- Makes a toy robot's left arm swing as it walks, by linking a pin on the leg to a crank at the shoulder.
- Lower pin: 4 mm steel, the datum. In mid-stride the upper pin, moulded in acetal and about 4.9 mm thick, stands 92 mm above and 19.2 mm behind it. Both lie across the robot.
- The lower pin moves 2.8 mm up and down; the crank's radius is 8.2 mm.
- Along the pins there is 3.6 mm of room, between a boss on the leg and a washer on the crank pin.
- A clutch at the shoulder slips at 0.14 N·m greased, and at under twice that dry. The rod pushes as well as pulls.
- Indoor use, greased once at assembly. 100,000 a year.

The pins fix the length: √(92² + 19.2²) = 94 mm between centres. The clutch fixes the load. At the top of the swing the rod's lever on the crank falls to 6.9 mm: 0.14 N·m ÷ 6.9 mm = 20 N greased, and up to about 40 N dry.

Buckling decides the section of so long a rod. In acetal, 6 × 3 mm gives π² × 2,700 × 13.5 ÷ 94² = 41 N, which covers the greased case twice over but leaves the dry one no margin, so that is to be tested. The 3 mm also leaves 0.6 mm of the room along the pins.

Injection moulded acetal runs on steel without bushes. On the upper pin it meets acetal again, a pair that wears and squeaks when dry, so that eye must get its grease at assembly. The holes are 4.25 and 5.25 mm, each in a round eye with 1.7 mm of wall. The bar is flat and straight, so the mould simply opens across it.

The part in FreeCAD (millimetres):

```python
"""Arm rod, lying flat. The origin is on the lower pin's axis; x runs to the upper pin, and z along the pins."""

import math
import FreeCAD as App
import Part
from FreeCAD import Vector

hip_z = 168
torso_y = -5
shoulder_z = 260
play = 0.25
drive_r = 16
drive_pin_d = 4
rod_t = 3
crank_r, crank_pin_d, rod_w = 8.2, 5, 6
rod_length = math.hypot(torso_y + crank_r + drive_r, shoulder_z - hip_z)

# Outline: two round eyes joined by the straight sides of the rod
lower_r = drive_pin_d / 2 + 1.8
upper_r = crank_pin_d / 2 + 1.8
half_w = rod_w / 2
x_lower = math.sqrt(lower_r**2 - half_w**2)
x_upper = rod_length - math.sqrt(upper_r**2 - half_w**2)

p1 = Vector(x_lower, -half_w, 0)
p2 = Vector(x_upper, -half_w, 0)
p3 = Vector(x_upper, half_w, 0)
p4 = Vector(x_lower, half_w, 0)

outline = Part.Wire([
    Part.LineSegment(p1, p2).toShape(),
    Part.Arc(p2, Vector(rod_length + upper_r, 0, 0), p3).toShape(),
    Part.LineSegment(p3, p4).toShape(),
    Part.Arc(p4, Vector(-lower_r, 0, 0), p1).toShape(),
])
link = Part.Face(outline).extrude(Vector(0, 0, rod_t))

# Pin holes
for x, d in ((0, drive_pin_d), (rod_length, crank_pin_d)):
    link = link.cut(Part.makeCylinder((d + play) / 2, rod_t + 2, Vector(x, 0, -1)))

result = link
Part.show(result)
```
